Inside each axle of a small crawler, one rotating part must carry the ring gear and drive both half shafts at the same speed. Measured along the axle from the pinion's axis, two 8 x 12 x 3.5 mm bearings start at 9.5 mm on either side, each with a 0.2 mm shim on its inner face. The ring gear has a 9 mm bore, a flat seat at 5.5 mm on its toothed side and four M2 threads on a 14 mm circle. The half shafts end in hexagons 4.1 mm across flats, reaching from 1 mm to 13.5 mm on each side. The pinion's small end comes within 10.7 mm of the axle line. A jammed wheel puts 5.4 N m through one half shaft; 800 parts are needed a year.

Both wheels must turn together under 5.4 N m, so this is a solid piece of 42CrMo4, bought tempered to a yield of 900 MPa. It is turned. Both journals and the gear's seat are cut in one chucking, which keeps the ring gear true to its bearings.

A 4.2 mm hexagon is broached right through and takes both half shafts. Its corners measure 4.85 mm, which leaves nearly 1.6 mm of wall under the 8 mm journals.

The ring gear centres on the 9 mm body and sits against a flange 2 mm thick. Four M2 screws pass through the flange and carry 5.4 / (4 × 0.007) = 190 N each. The flange is 19 mm across, which leaves 1.2 mm to the pinion's end.

The shoulders stand at 9.25 mm, so with a shim in place each side keeps 0.05 mm of float. Changing the shims moves the ring gear and sets the mesh.

CAD program (OpenSCAD, mm):

```openscad
// Spool.

$fn = 96;

CLEAR_2 = 2.2;
END_FLOAT = 0.1;  // the spool's whole float along the axle, half of it on each side
SPOOL_HEX = 4.2;
B_8X12 = [8, 12, 3.5];
ROOM_X = 9.5;
RING_WEB = [5.5, 8.5];
SPOOL_D = 9;
SPOOL_FLANGE = 19;
RING_SCREW_R = 7;
SPOOL_SHIM = [8, 10, 0.2];  // one on each side, picked to set the bevel mesh

SPOOL_END = ROOM_X + B_8X12[2];
SPOOL_SHOULDER = ROOM_X - SPOOL_SHIM[2] - END_FLOAT / 2;

r = SPOOL_D / 2 - 0.01;
journal = B_8X12[0] / 2;
web = RING_WEB[0];
web_t = 2;
chamfer = 0.3;
eps = 0.01;

module hexagon(flats, height) {
    cylinder(d = flats / cos(30), h = height, center = true, $fn = 6);
}

module ring_screws(z, d, depth) {
    for (k = [0:3])
        rotate([0, 0, 90 * k])
            translate([RING_SCREW_R, 0, z - depth - eps])
                cylinder(d = d, h = depth + 2 * eps);
}

module spool() {
    difference() {
        rotate_extrude()
            polygon([
                [0, -SPOOL_END],
                [journal - chamfer, -SPOOL_END],
                [journal, chamfer - SPOOL_END],
                [journal, -SPOOL_SHOULDER],
                [r, -SPOOL_SHOULDER],
                [r, web - web_t],
                [SPOOL_FLANGE / 2, web - web_t],
                [SPOOL_FLANGE / 2, web],
                [r, web],
                [r, SPOOL_SHOULDER],
                [journal, SPOOL_SHOULDER],
                [journal, SPOOL_END - chamfer],
                [journal - chamfer, SPOOL_END],
                [0, SPOOL_END]
            ]);
        hexagon(SPOOL_HEX, 2 * SPOOL_END + 2 * eps);
        ring_screws(web, CLEAR_2, web_t);
    }
}

spool();
```
